This is the main insulating frame of a three-pole 690 V, 25 A switch block, in which double-break contacts open and close and six box terminals sit; creepage between poles must be 10 mm, and 100,000 are made a year. From the front joint face, with poles 13.5 mm apart, fixed contacts 5 mm wide lie with their feet 8.8 to 10.3 mm back, starting 5 mm above and below the axis; a carrier with legs 7.8 x 7 mm slides 4.2 mm along the axis from behind; terminal cages 7.7 mm wide and M4 screws with 6 mm heads stand at 19.5 mm, and the screws must stay captive. A housing in front and a base behind each bring four snap hooks, 2.8 mm wide, midway between the poles, which catch 12 mm back at 14.3 and 8.2 mm from the axis; the block may be 56 mm wide and 65 mm high. Between housing and frame lies a terminal shroud, 7 mm thick and 35.2 mm wide at its middle, let into the frame's front; its beds carry the fixed contacts, and the housing's hooks pass through it. The carrier is 36 mm wide over all and holds a contact bridge of 5 x 23.2 mm for each pole. Add-on poles can be fixed in channels at both sides and reach the carrier through slots there.

Insulation between the poles decides the layout. Each pole gets a cell 8.3 mm wide, and between two cells stand two walls of about 1 mm with a 3.3 mm duct. A single wall would be shorter to creep round and leave no place for the hooks. The ducts hold cross bars, 2.1 mm wide and 2.5 mm thick, on which both sets of hooks catch.

The arc burns against these walls, so the material is flame-retardant glass-filled nylon. Injection moulding suits it: the cavity forms the outside, chambers and terminal pockets, and the core forms the carrier's ways.

A ledge laps 0.8 mm over each contact's inner end and holds it down. Round each screw stands a chimney with a 6.4 mm bore; its lip narrows to 5.2 mm, which passes the driver but not the 6 mm head. Two tongues along the sides reach into the base and close the seam there. The outside is about 42 x 55 mm.

CAD program (CadQuery, mm):

```python
"""Body."""

import math

import cadquery as cq

DRAFT = 0.5
PLAY = 0.2  # a side, between mouldings that run on each other
FIT = 0.1  # a side, between mouldings that nest
WALL = 1.5
CORNER_R = 1.2
EDGE_R = 0.8
BLOCK_W = 42
BLOCK_H = 55
GAP, OVERTRAVEL = 3.2, 1
STROKE = GAP + OVERTRAVEL
HOOK_L = 12
PITCH = 13.5
KNEE_Y, SLOPE_Z = 20, 4.6
SHROUD_EDGE = ((17.6, 21.3), (19.5, 22.2), (19.5, BLOCK_H / 2))
SHROUD_T, FUNNEL_Y, FUNNEL_HEEL, FUNNEL_END = 7, 23.7, 12, 15.3
CREST_W = 1.8
CREST_END = 18
FINGER_Y = 18.7
FINGER_T = 1.1
FINGER_ROOT = 2.2
CHANNEL_X, CHANNEL_END, CHANNEL_STEP, CHANNEL_RAMP = 18.6, 20.3, 10.5, 12.8
CHANNEL_Y, CHANNEL_MOUTH_Y = (14.4, 18.5), (12.9, 20)
SIDE_WINDOW_W, SIDE_WINDOW_END = 3.8, 17.6
STEP_Z, EAVE_Y, EAVE_END, RECESS_Y, RECESS_Z = 21.5, 22.3, 26.2, 11.5, 16.2
BASE_END = 29
BODY_END, POCKET_END, CHIMNEY_D, CHIMNEY_END, CHIMNEY_LIP, LAP_T = 24, 22.9, 8.2, 28.1, 27.2, 0.9
DRIVER_D = 5.2  # for size 1 cross-tip and ISO 2380 0.8 x 4 drivers
TIE_X, TIE_H = 19.5, 9.2
CELL_W, LANE_W, CHAMBER_Y, DUCT_W, DUCT_Y = 8.3, 6.2, 12, 3.3, 25.9  # pole cells and the ducts between them
HOUSING_HOOK_Y, BASE_HOOK_Y, BAR_W, BAR_T = 14.3, 8.2, 2.1, 2.5  # the hooks catch on cross bars in the ducts
STRIP_T = 1.5
STRIP_W = 5
STRIP_Z = 8.8
STRIP_END = 5
RISER_Y = 13.8
BED_DIP = 1
LEDGE_W = 0.8
LEDGE_END = 11.4
TIP_Y = 8.6
CAGE_H = 6
TERMINAL_Y = 19.5
HEAD_D = 6
CARRIER_W = 36
CARRIER_T = 7
BEAM_T = 4.5
CAGE_NEAR, CAGE_FAR = TERMINAL_Y - CAGE_H / 2, TERMINAL_Y + CAGE_H / 2
BASE_FLOOR = BASE_END - WALL
CARRIER_END = BASE_FLOOR - PLAY
WAY_W = CARRIER_W + 3 * PLAY
WAY_H = CARRIER_T + 2.5 * PLAY
LEDGE_Z, WALL_END = STRIP_Z + STRIP_T + FIT / 2, CARRIER_END - BEAM_T - STROKE - PLAY


def level(z):
    return cq.Workplane("XY", origin=(0, 0, z))


def halves(points):
    """An outline from its right half."""
    return [*points, *((-u, v) for u, v in reversed(points))]


def lanes(z, count, width, near, far):
    """Rectangles from y = near to far in both halves of the block: 3 for the poles, 2 for the ducts between them."""
    return level(z).rarray(PITCH, near + far, count, 2).rect(width, far - near)


def slope(y):
    """Depth of the block's sloping front at height y."""
    return SLOPE_Z * (y - KNEE_Y) / (BLOCK_H / 2 - KNEE_Y)


def block_front():
    """The room in front of the block."""
    outline = halves([(BLOCK_H, -BLOCK_H), (BLOCK_H, slope(BLOCK_H)), (KNEE_Y, 0)])
    return cq.Workplane("YZ").polyline(outline).close().extrude(BLOCK_H, both=True)


def shroud_back(play):
    """The room behind the shroud."""
    top = BLOCK_H / 2
    outline = halves([(FUNNEL_Y - play - 0.05, SHROUD_T), (FUNNEL_Y - play, FUNNEL_HEEL),
                      (top - play, FUNNEL_END), (top + PLAY, BASE_END)])
    return cq.Workplane("YZ").polyline(outline).close().extrude(BLOCK_W, both=True)


def body_back():
    """The room behind the body: it steps down from the eaves to the recesses in the sides."""
    top = BLOCK_H / 2
    depth = BODY_END - EAVE_END
    room = (
        level(EAVE_END)
        .rect(2 * BLOCK_W, 2 * EAVE_Y)
        .extrude(depth, taper=DRAFT)
        .moveTo(0, 0)
        .rect(2 * (CHANNEL_X + FIT), 2 * (top - WALL))
        .extrude(depth, taper=DRAFT)
    )
    for y, end in ((EAVE_Y - FIT / 2, STEP_Z), (RECESS_Y, RECESS_Z)):
        # Each recess passes round the tie in the middle of the side
        recess = (
            level(BODY_END)
            .rarray(TIE_X + BLOCK_W, 1, 2, 1)
            .rect(BLOCK_W - TIE_X, 2 * y)
            .extrude(end - BODY_END, taper=DRAFT)
            .rarray(CHANNEL_X + BLOCK_W, y + TIE_H / 2, 2, 2)
            .rect(BLOCK_W - CHANNEL_X, y - TIE_H / 2)
            .extrude(end - BODY_END, taper=DRAFT)
        )
        room = room.union(recess)
    return room


def side_window():
    """The slots through which add-on poles reach the carrier."""
    foot = SIDE_WINDOW_W / 2 + 0.1
    head = foot - SIDE_WINDOW_END * math.tan(math.radians(DRAFT))
    outline = (
        cq.Sketch()
        .polygon([(-foot, 0), (foot, 0), (head, SIDE_WINDOW_END), (-head, SIDE_WINDOW_END), (-foot, 0)])
        .vertices(">Y")
        .fillet(SIDE_WINDOW_W / 2 - 0.2)
    )
    return (
        cq.Workplane("YZ", origin=(PITCH, 0, 0))
        .placeSketch(outline)
        .extrude(PITCH)
        .mirror("YZ", union=True)
    )


def ways():
    """A way for each leg of the carrier, and the two ducts between the poles."""
    wall = PITCH - CELL_W - FIT
    inner, outer = (PITCH + wall) / 2, WAY_W / 2
    return (
        level(BODY_END)
        .rect(PITCH - wall, WAY_H + FIT)
        .rarray(inner + outer, 1, 2, 1)
        .rect(outer - inner, WAY_H + FIT)
        .rarray(PITCH, 1, 2, 1)
        .rect(DUCT_W, 2 * DUCT_Y)
        .extrude(HOOK_L - BODY_END, taper=DRAFT)
    )


def cells():
    """All the room for carrier and bridges, which go in from behind; the walls between the poles run unbroken up to the carrier's beam."""
    beam = level(BODY_END).rect(2 * PITCH, WAY_H + FIT).extrude(WALL_END - BODY_END, taper=DRAFT)
    chambers = (
        level(BODY_END)
        .rarray(PITCH, 1, 3, 1)
        .rect(LANE_W, 2 * (CHAMBER_Y - FIT))
        .extrude(LEDGE_END - BODY_END, taper=DRAFT)
    )
    return ways().union(beam).union(chambers)


def lap():
    """The body's two tongues, which stand in the base and close the seam along the sides."""
    inner = PITCH + LANE_W / 2
    outer = inner + LAP_T
    way_x, way_y = WAY_W / 2, (WAY_H + FIT) / 2
    height = CARRIER_END - BODY_END
    return (
        level(BODY_END)
        .rarray(inner + outer, way_y + TERMINAL_Y, 2, 2)
        .rect(outer - inner, TERMINAL_Y - way_y)
        .extrude(height, taper=DRAFT)
        .rarray(inner + TIE_X, way_y + TIE_H / 2, 2, 2)
        .rect(TIE_X - inner, TIE_H / 2 - way_y)
        .extrude(height, taper=DRAFT)
        .rarray(way_x + TIE_X, 1, 2, 1)
        .rect(TIE_X - way_x, TIE_H)
        .extrude(height, taper=DRAFT)
    )


(near, far), (mouth_near, mouth_far) = CHANNEL_Y, CHANNEL_MOUTH_Y
channel_profile = (
    cq.Workplane("YZ")
    .polyline([(mouth_near, 0), (mouth_far + 0.1, 0), (mouth_far, CHANNEL_STEP + 0.5), (far + 0.1, CHANNEL_RAMP), (far, CHANNEL_END),
               (near + 0.1, CHANNEL_END), (near, CHANNEL_STEP), (mouth_near + 0.1, CHANNEL_STEP)])
    .close()
    .extrude(BLOCK_W)
)
channels = (
    level(0)
    .moveTo(CHANNEL_X + BLOCK_W / 2, 0)
    .rect(BLOCK_W, BLOCK_H)
    .extrude(CHANNEL_END, taper=DRAFT)
    .intersect(channel_profile)
    .mirror("YZ", union=True)
    .mirror("XZ", union=True)
)

# The seat is a straight band that flares towards both ends
(x0, y0), (x1, y1), _ = SHROUD_EDGE
apex = y0 - FIT - (x0 + FIT) * (y1 - y0) / (x1 - x0)
flares = (
    level(0)
    .polyline([(0, apex), (x1 + FIT, y1 - FIT), (x1 + FIT, BLOCK_H), (-x1 - FIT, BLOCK_H), (-x1 - FIT, y1 - FIT)])
    .close()
    .extrude(FUNNEL_END - 0.5, taper=DRAFT)
    .mirror("XZ", union=True)
)
fingers = (
    level(0)
    .rarray(1, 2 * FINGER_Y + FINGER_T, 1, 2)
    .rect(BLOCK_W, FINGER_T + 2 * FIT)
    .extrude(FINGER_ROOT + FIT)
)
seat = (
    level(0)
    .rect(2 * (x0 + FIT), 2 * BLOCK_H)
    .extrude(FUNNEL_END - 0.5, taper=DRAFT)
    .union(flares)
    .cut(shroud_back(FIT))
    .union(fingers)
    .union(lanes(0, 2, CREST_W + 2 * FIT, CAGE_FAR, BLOCK_H).extrude(CREST_END + FIT, taper=DRAFT))
)

body = (
    level(EAVE_END)
    .placeSketch(cq.Sketch().rect(BLOCK_W + PLAY, BLOCK_H + PLAY).vertices().fillet(CORNER_R))
    .extrude(-EAVE_END, taper=DRAFT)
    .cut(block_front())
)
body = body.edges(
    cq.selectors.BoxSelector((-BLOCK_W, -BLOCK_H, 0.1), (BLOCK_W, BLOCK_H, SLOPE_Z + 1))
).fillet(EDGE_R)
body = body.cut(channels).cut(seat).cut(body_back()).cut(side_window())

# Tongues and a chimney round each screw reach into the base
chimneys = (
    level(BODY_END)
    .rarray(PITCH, 2 * TERMINAL_Y, 3, 2)
    .circle(CHIMNEY_D / 2)
    .extrude(CHIMNEY_END - BODY_END, taper=DRAFT)
)
body = body.union(lap()).union(chimneys)

# Ways for the carrier, and bars for the hooks
body = body.cut(cells()).cut(ways().mirror("XY", (0, 0, HOOK_L)))
for y, thickness in ((HOUSING_HOOK_Y, -BAR_T), (BASE_HOOK_Y, BAR_T)):
    body = body.union(lanes(HOOK_L, 2, DUCT_W, y + PLAY, y + PLAY + BAR_W).extrude(thickness))

# Arc chambers, terminal pockets, and rooms for the shroud's beds and the fixed contacts
slot = STRIP_W + 2.5 * PLAY
for width, near, far, end in ((CELL_W, STRIP_END - FIT, CHAMBER_Y + FIT, POCKET_END),
                              (CELL_W, CAGE_NEAR - 3 * FIT, CAGE_FAR + 3 * FIT, POCKET_END),
                              (slot, RISER_Y - PLAY, DUCT_Y, POCKET_END),
                              (slot, CAGE_FAR, BLOCK_H, FUNNEL_END - 0.5),
                              (CELL_W, 1, CHAMBER_Y, STRIP_Z - BED_DIP + FIT),
                              (CELL_W, TIP_Y, TERMINAL_Y, STRIP_Z + FIT),
                              (slot, TIP_Y, TERMINAL_Y, LEDGE_Z),
                              (slot, RISER_Y - 1, TERMINAL_Y, LEDGE_END)):
    body = body.cut(lanes(SHROUD_T, 3, width, near, far).extrude(end - SHROUD_T, taper=DRAFT))
body = body.union(
    lanes(LEDGE_Z, 3, STRIP_W, STRIP_END - PLAY, STRIP_END + LEDGE_W).extrude(LEDGE_END - LEDGE_Z)
)

# A lip keeps each screw captive once it has run out of its thread
for d, start, end in ((HEAD_D + 2 * PLAY, POCKET_END - 1, CHIMNEY_LIP), (DRIVER_D, CHIMNEY_END, POCKET_END)):
    body = body.cut(
        level(start)
        .rarray(PITCH, 2 * TERMINAL_Y, 3, 2)
        .circle(d / 2)
        .extrude(end - start, taper=DRAFT)
    )

result = body
```
